This part joins a welding robot's tool flange to the bar that holds the torch.

Flange face is x = 0, forward positive, on the flange axis. The flange has a ⌀61.99 spigot 5 mm long behind that face, eight M4 holes 8 deep on a 56 mm circle, one of them straight down, and a 4 mm pin on the same circle, 22.5° above the screw that lies straight left (looking forward), standing out 6 mm. A ⌀26 cable passes through the middle. The wrist's fixed front lies at x = −6.

The bar's flat face lies 36 mm below the axis. It brings four M5 screws at x 6 and 17, 10 mm to each side, and has a hole and a slot for two 5 mm pins at x 11.5, 17.5 mm to each side. The pins are pressed 7 mm deep into the adapter.

If the torch is blocked, the wrist's bend drive puts about 35 N m on the joint before it stalls; a collision sensor in the torch guards against harder pushes. The torch must return to its place after removal. Make 3,000 a year.

The torch must come back to the same place, so the spigot centres the adapter and the pin only clocks it. The rear bore is ⌀62.02 and grips 4 mm of the spigot, which leaves 2 mm to the wrist. The pin enters a slot 4 mm wide and 5 mm long that points to the centre, so pin and spigot do not fight.

The body is a ring of ⌀84, 26 mm long. Its ⌀44 bore clears the cable by 9 mm and leaves 2 mm of wall beside the screw heads. These are sunk 12 mm from the front, so M4 × 16 screws reach the flange.

A flat milled 36 mm from the axis is 43 mm wide, enough for both 5 mm pins. The M5 threads are 12 mm deep and pass between the sunk flange screws.

A round body with one flat suits turning and a short milling step. 6061-T6 keeps weight off the wrist; it is anodised against wear.

The part in build123d (millimetres):

```python
"""Torch adapter.

The part is built along z: forward is +z, with the flange face at z = 100; up is +y and left is +x.
Its screws and pins are first placed with x forward and z up, the flange face at x = 100, and then moved into that frame.
"""

import math
from itertools import count
from typing import NamedTuple
from build123d import *

FLANGE_OUT = 100
FORE, LEFT, UP = Vector(1, 0, 0), Vector(0, 1, 0), Vector(0, 0, 1)
DOWN = -UP
LEAD_IN = 0.5
DRILLED = 14  # bores up to this are left as drilled
SLOT_ROOM = 2  # a dowel's slot is so much longer than it is wide
PT_3_8, PT_1_8 = 16.66, 9.73  # pipe threads PT 3/8 and PT 1/8; this part has none
GLAND_THREAD, WELD_GLAND_THREAD, WELD_THREAD, GAS_THREAD = 25, 32, 24, 14
PITCH = {3: 0.5, 4: 0.7, 5: 0.8, 6: 1, 8: 1.25, 10: 1.5, 12: 1.75, 16: 2, PT_3_8: 1.337, PT_1_8: 0.907, GLAND_THREAD: 1.5, WELD_GLAND_THREAD: 1.5, WELD_THREAD: 1.5, GAS_THREAD: 1}
CLEARANCE = {3: 3.4, 4: 4.5, 5: 5.5, 6: 6.6, 8: 9, 10: 11, 16: 18}
COUNTERBORE = {3: 6.5, 4: 8, 5: 10, 6: 11, 8: 14.5, 10: 17.5, 16: 32}
WASHER = {6: (12, 1.6), 8: (16, 1.6), 10: (20, 2)}  # ISO 7089, hardened: outside, thickness
TOOL_SPIGOT, TOOL_CIRCLE, TOOL_PIN_ANGLE = 62, 56, 22.5
ADAPTER_D, ADAPTER_FRONT, ADAPTER_FLAT = 84, 122, -36
STAY_THICK = 15
STAY_SINK = 5.5
SIDE = Plane.XZ  # sketches in x and z; its normal points to -y, which is down on the finished part


def polar(r, angle):
    return r * math.cos(math.radians(angle)), r * math.sin(math.radians(angle))


def spaced(count, first=0):
    return [first + 360 * k / count for k in range(count)]


def facing(at, way, turn=0):
    """The place at a point with its z along way; its x points forward (left, on a lengthwise axis) and is then turned."""
    return Plane(origin=at, x_dir=LEFT if abs(Vector(way).X) > 0.9 else FORE, z_dir=way).location * Rot(0, 0, turn)


def point(place, *at):
    return (place * Pos(*at)).position


def heading(place, way):
    return point(place, way) - place.position


def ring(place, r, angles, z=0):
    return [point(place, *polar(r, a), z) for a in angles]


def outline(corners):
    """A flat face through corners (x, y, radius)."""
    arcs = []
    for k, (x, y, r) in enumerate(corners):
        at = Vector(x, y)
        back, on = ((Vector(*corners[j % len(corners)][:2]) - at).normalized() for j in (k - 1, k + 1))
        half = math.radians(back.get_angle(on)) / 2
        arcs.append((at + back * (r / math.tan(half)), at + (back + on).normalized() * (r / math.sin(half) - r), at + on * (r / math.tan(half))))
    edges = []
    for (a, m, b), following in zip(arcs, arcs[1:] + arcs[:1]):
        edges += [Edge.make_three_point_arc(a, m, b)] if (a - b).length > 1e-6 else []
        edges += [Edge.make_line(b, following[0])] if (b - following[0]).length > 1e-6 else []
    face = Face(Wire(edges))
    return face if face.normal_at().Z > 0 else -face


def oblong(x0, x1, y0, y1, r=0):
    return [(x0, y0, r), (x1, y0, r), (x1, y1, r), (x0, y1, r)]


def centred(width, height, r, at=(0, 0)):
    return oblong(at[0] - width / 2, at[0] + width / 2, at[1] - height / 2, at[1] + height / 2, r)


def prism(corners, plane, start, end):
    return Solid.extrude(plane.offset(start) * outline(corners), plane.z_dir * (end - start))


def spun(corners, place=Location()):
    """Corners (r, z, radius) revolved about the z of a place."""
    return Solid.revolve(Plane.XZ * outline(corners), 360, Axis.Z).moved(place)


class Cut(NamedTuple):
    """A round feature: "drill", "sink" (flat bottom), "tap", "ream", "mill", or "seat" (a finished bore with a lead-in)."""
    kind: str
    at: Vector  # middle of its mouth
    way: Vector  # out of the work
    d: float
    depth: float
    over: float = 0  # stock above the mouth
    cored: float = 0  # hole that is there already

    @property
    def pilot(self):
        """Diameter and depth of the drill that goes first."""
        if self.kind == "tap":
            core = self.d - PITCH[self.d]
            return round(core * 2) / 2 if core > 13 else round(core + 0.01, 1), self.depth + 2 * PITCH[self.d]
        return (self.d - (0.2 if self.d < 13 else 0.5), self.depth + 1) if self.kind == "ream" else (self.d, self.depth)

    def solid(self):
        r, (pilot, deep) = self.d / 2, self.pilot
        tip = pilot / 2 / math.tan(math.radians(59)) if self.kind in ("drill", "tap", "ream") else 0
        mouth = [(r + LEAD_IN, self.over), (r + LEAD_IN, 0), (r, -LEAD_IN)] if self.kind == "seat" else [(r, self.over)]
        corners = dict.fromkeys([(0, self.over), *mouth, (r, -self.depth), (pilot / 2, -self.depth), (pilot / 2, -deep), (0, -deep - tip)])
        return spun([(*c, 0) for c in corners], facing(self.at, self.way, 37))


class Flat(NamedTuple):
    """A milled "face", a "pocket" with walls, or a "slot" with finished flanks: all that stands within an outline, up to over above its plane."""
    kind: str
    plane: Plane
    corners: list
    over: float

    @property
    def way(self):
        return self.plane.z_dir * math.copysign(1, self.over)

    def solid(self):
        return prism(self.corners, self.plane, 0, self.over)


class Screws(NamedTuple):
    """A set of screws: where their heads bear, the way to the driver, and the thickness that they clamp."""
    size: int
    length: float
    points: list
    way: Vector
    grip: float
    kind: str = "Cap screw"

    def holes(self, sink=0, past=1):
        """Clearance holes, under counterbores if sink is given."""
        wide = WASHER[self.size][0] + 1 if self.kind == "Washer screw" else COUNTERBORE[self.size]
        sinks = [Cut("sink", p, self.way, wide, 0, sink) for p in self.points if sink]
        return sinks + [Cut("drill", p, self.way, CLEARANCE[self.size], self.grip + past) for p in self.points]

    def taps(self, depth=0, over=0):
        shank = self.length - (WASHER[self.size][1] if self.kind == "Washer screw" else 0)
        depth = depth or math.ceil(shank - self.grip + 2 * PITCH[self.size])
        return [Cut("tap", p - self.way * self.grip, self.way, self.size, depth, over) for p in self.points]


class Dowels(NamedTuple):
    """Pins across a joint face: half of each is pressed into one piece, and the other half stands out along way."""
    d: int
    length: int
    points: list
    way: Vector

    def seats(self):
        return [Cut("ream", p, self.way, self.d, self.length / 2) for p in self.points]

    def slot(self, spigot=None, room=SLOT_ROOM):
        """A spigot about this point locates the other piece, or else the first pin; the last pin only clocks it, in a slot that points there."""
        *located, clocking = self.points
        depth, toward = self.length / 2 + 1, (located[0] if located else spigot) - clocking
        floor = Plane(origin=clocking + self.way * depth, x_dir=toward - self.way * toward.dot(self.way), z_dir=-self.way)
        return Flat("slot", floor, centred(self.d + room, self.d, self.d / 2), depth)

    def holes(self, spigot=None):
        return [*(Cut("ream", p, -self.way, self.d, self.length / 2 + 1) for p in self.points[:-1]), self.slot(spigot)]


class Turned(NamedTuple):
    """A lathe part about z: outside and inside as steps (diameter, where it ends) from start."""
    start: float
    outside: list
    inside: list = ()
    edge: float = LEAD_IN

    def line(self, steps, side):
        """Points (r, z) along the outside (side 1) or the bore (-1), with every outward corner chamfered."""
        points, z0 = [], self.start
        for k, (d, z1) in enumerate(steps):
            before, after = (min(self.edge, max(side * (d - steps[j][0]) / 4, 0)) if 0 <= j < len(steps) else self.edge for j in (k - 1, k + 1))
            before, after = (0, 0) if side < 0 and d <= DRILLED else (before, after)
            points += [(d / 2 - side * before, z0), (d / 2, z0 + before), (d / 2, z1 - after), (d / 2 - side * after, z1)]
            z0 = z1
        return list(dict.fromkeys(points))

    @property
    def end(self):
        return self.outside[-1][1]

    def section(self):
        bore = self.line(self.inside or [(0, self.end)], -1)
        return Plane.XZ * outline([(*p, 0) for p in self.line(self.outside, 1) + bore[::-1]])


def within(place, cuts):
    """Cuts of a link, in the frame of a piece that sits at a place on it."""
    return [c._replace(at=point(place.inverse(), c.at), way=heading(place.inverse(), c.way)) for c in cuts]


def machine(cuts):
    """Takes the cuts off the part being built."""
    add([c.solid() for c in cuts], mode=Mode.SUBTRACT)


def bolted(size, length, place, circle, angles, seat, grip, kind="Cap screw"):
    """Screws round the z of a place, with their heads at height seat; they reach through grip, downward if it is negative."""
    return Screws(size, length, ring(place, circle / 2, angles, seat), heading(place, UP if grip < 0 else DOWN), abs(grip), kind)


TWIST_AXIS = facing((0, 0, 0), FORE)
TOOL_SCREWS = bolted(4, 16, TWIST_AXIS, TOOL_CIRCLE, spaced(8), FLANGE_OUT + 10, -10)
TOOL_PIN = ring(TWIST_AXIS, TOOL_CIRCLE / 2, [TOOL_PIN_ANGLE], FLANGE_OUT)[0]
STAY_SCREWS, CLAMP_SCREWS = (Screws(5, 20, [Vector(x, y, ADAPTER_FLAT - STAY_THICK + STAY_SINK) for x in xs for y in ys], DOWN, STAY_THICK - STAY_SINK)
                             for xs, ys in (((106, 117), (-10, 10)), ((198, 215, 232), (-12,))))
STAY_DOWELS, CLAMP_DOWELS = (Dowels(5, 14, [Vector(x, y, ADAPTER_FLAT) for x in xs for y in ys], DOWN) for xs, ys in (((111.5,), (-17.5, 17.5)), ((202, 228), (-20,))))
TORCH_ADAPTER = Turned(FLANGE_OUT - 4, [(ADAPTER_D, ADAPTER_FRONT)], [(TOOL_SPIGOT + 0.02, FLANGE_OUT), (44, ADAPTER_FRONT)])
ADAPTER_CUTS = [*within(TWIST_AXIS, [*TOOL_SCREWS.holes(sink=12), Cut("ream", TOOL_PIN + FORE * (ADAPTER_FRONT - FLANGE_OUT), FORE, 4, ADAPTER_FRONT - FLANGE_OUT + 1)]),
                Flat("face", SIDE.offset(-ADAPTER_FLAT), oblong(-24, 24, 95, ADAPTER_FRONT + 1), 7), *within(TWIST_AXIS, [*STAY_SCREWS.taps(12), *STAY_DOWELS.seats()]),
                Dowels(4, 12, [point(TWIST_AXIS.inverse(), TOOL_PIN)], UP).slot(UP * FLANGE_OUT, SLOT_ROOM / 2)]  # a short slot, clear of the spigot
form = TORCH_ADAPTER
cuts = ADAPTER_CUTS
less = ()

with BuildPart() as part:
    revolve(form.section(), Axis.Z)
    if cuts:
        machine(cuts)
    if less:
        add(less, mode=Mode.SUBTRACT)

result = part.part
```
